Four push switches on a circuit board are worked through the front of a controller, and I need the soft part between finger and switch. One per controller, 1,500 a year.

Datum: the middle of the front panel, u to the right, v up. The panel is 2.5 mm thick and has 7.8 mm holes at u = -23, -2, 19 and 40, all at v = -24. The board lies 8 mm behind the panel's inner face, with a switch behind each hole. Leave each switch a space of at least 9.5 mm across and 7 mm high.

A display ends at v = -17 and the housing's wall is at v = -30.6. Keys should stand slightly proud of the panel, and one must not press its neighbour. Fingers may be dusty with lint or damp.

One moulded silicone strip replaces four loose caps and closes the holes from behind against lint. It is 75 x 12 mm with round ends, which fits between display and wall. At 8 mm thick it fills the space between panel and board, so it needs no fastening.

Each key is 7.2 mm across at its foot, 0.3 mm clear of its hole all round, and stands 0.8 mm proud with a rounded edge. Behind it a pocket, 9.6 mm across and widening to 9.8, makes room for the switch. Between key and pocket only a 0.7 mm skin is left, 1.2 mm wide, and this ring bends when the key is pressed. The solid rubber between the pockets rests on the board, so a neighbour stays still.

Keys and pockets taper the way the mould opens. The strip is compression moulded in one piece, with no undercuts.

CAD program (CadQuery, mm):

```python
"""Keypad."""

import cadquery as cq

BEZEL_T = 2.5
KEY_V = -24
KEY_D = 7.2
KEYS = [(-23 + 21 * k, KEY_V) for k in range(4)]
BOARD_GAP = 8


def turned(*corners):
    """A body of revolution about Z, from corners (r, z)."""
    return cq.Workplane("XZ").polyline(corners).close().revolve(360, (0, 0, 0), (0, 1, 0))


middle = (KEYS[0][0] + KEYS[-1][0]) / 2
pocket = turned((0, -0.7), (4.8, -0.7), (4.9, -BOARD_GAP), (0, -BOARD_GAP))
key = (
    turned((0, 0), (KEY_D / 2, 0), (KEY_D / 2 - 0.1, BEZEL_T + 0.8), (0, BEZEL_T + 0.8))
    .edges(">Z")
    .fillet(0.6)
)

# strip and switch pockets
keypad = (
    cq.Workplane("XY")
    .pushPoints([(middle, KEY_V)])
    .slot2D(KEYS[-1][0] - KEYS[0][0] + 12, 12)
    .extrude(-BOARD_GAP)
)
for x, y in KEYS:
    keypad = keypad.cut(pocket.translate((x, y, 0))).union(key.translate((x, y, 0)))

result = keypad
```
